- Closes the top of a small oil-filled shock absorber and holds its plastic top eye in place.
- All distances run along the shock from the top eye's pivot axis.
- Top eye: a 10 mm stem, then a 12 mm flange from 7.3 to 8.5 mm.
- Rubber seal rim: 12 mm diameter, 0.8 mm thick, under the flange. It is to be squeezed to 0.7 mm.
- Shock body: its mouth is at 9.2 mm, with an M13 × 0.75 outside thread.
- Room: the mount's ear reaches 4 mm from the axis; a spring collar begins at 14.4 mm. The mount's foot runs on beside the shock: when the wheel hangs, it is 8.1 mm from the shock's centre line at 6.3 mm, and farther off beyond.
- Load: 17 N pulling the eye out when the wheel hangs, with sharper blows at full extension.
- Owners open it with a spanner to change the oil.
- Dusty, dry surroundings; 1,200 pieces a year.

The cap is a threaded ring with an inward lip. Starting from 15 mm hexagon bar in 6061 gives the spanner flats without milling. Turning trims the corners to 16 mm, which clears the mount's foot by 0.3 mm where the bar's full 17.3 mm would strike it. It also makes everything else, and the piece is then anodised.

A 10.2 mm hole passes the eye's stem, and the 1 mm lip holds its flange. Under 17 N the lip's shear is about 17 / (π × 10.2 × 1) = 0.5 MPa, which leaves plenty for blows.

The M13 × 0.75 thread leaves about 12.2 mm clear, so the 12 mm flange and seal rim pass through it. Above it, a 2 mm relief of 13.1 mm diameter lets the threading tool run out and the body screw up until it squeezes the rim. At 7.7 mm long, the cap ends 0.4 mm above the spring collar.

CAD program (CadQuery, mm):

```python
"""Shock cap. The lip's outer face is z = 0, 6.3 mm from the top eye's axis; +Z runs toward the shock body."""

import math

import cadquery as cq

LEAD_IN = 0.3
SHOCK_CAP_AF = 15
SHOCK_CAP_D = 16
SHOCK_CAP_L = 7.7
SHOCK_CAP_LIP = 1
SHOCK_CAP_HOLE = 10.2
BODY_THREAD_D = 13
CAP_RELIEF_D = 13.1
CAP_RELIEF_W = 2

outside, thread, relief = SHOCK_CAP_D / 2, BODY_THREAD_D / 2, SHOCK_CAP_LIP + CAP_RELIEF_W
hexagon = cq.Workplane("XY").polygon(6, SHOCK_CAP_AF / math.cos(math.pi / 6)).extrude(SHOCK_CAP_L)
cap = (
    cq.Workplane("XZ")
    .polyline([
        (SHOCK_CAP_HOLE / 2, 0), (outside - 2 * LEAD_IN, 0), (outside, 2 * LEAD_IN), (outside, SHOCK_CAP_L - LEAD_IN), (outside - LEAD_IN, SHOCK_CAP_L), (thread, SHOCK_CAP_L),
        (thread, relief), (CAP_RELIEF_D / 2, relief), (CAP_RELIEF_D / 2, SHOCK_CAP_LIP), (SHOCK_CAP_HOLE / 2, SHOCK_CAP_LIP)])
    .close()
    .revolve(360, (0, 0, 0), (0, 1, 0))
    .intersect(hexagon)
)

result = cap
```
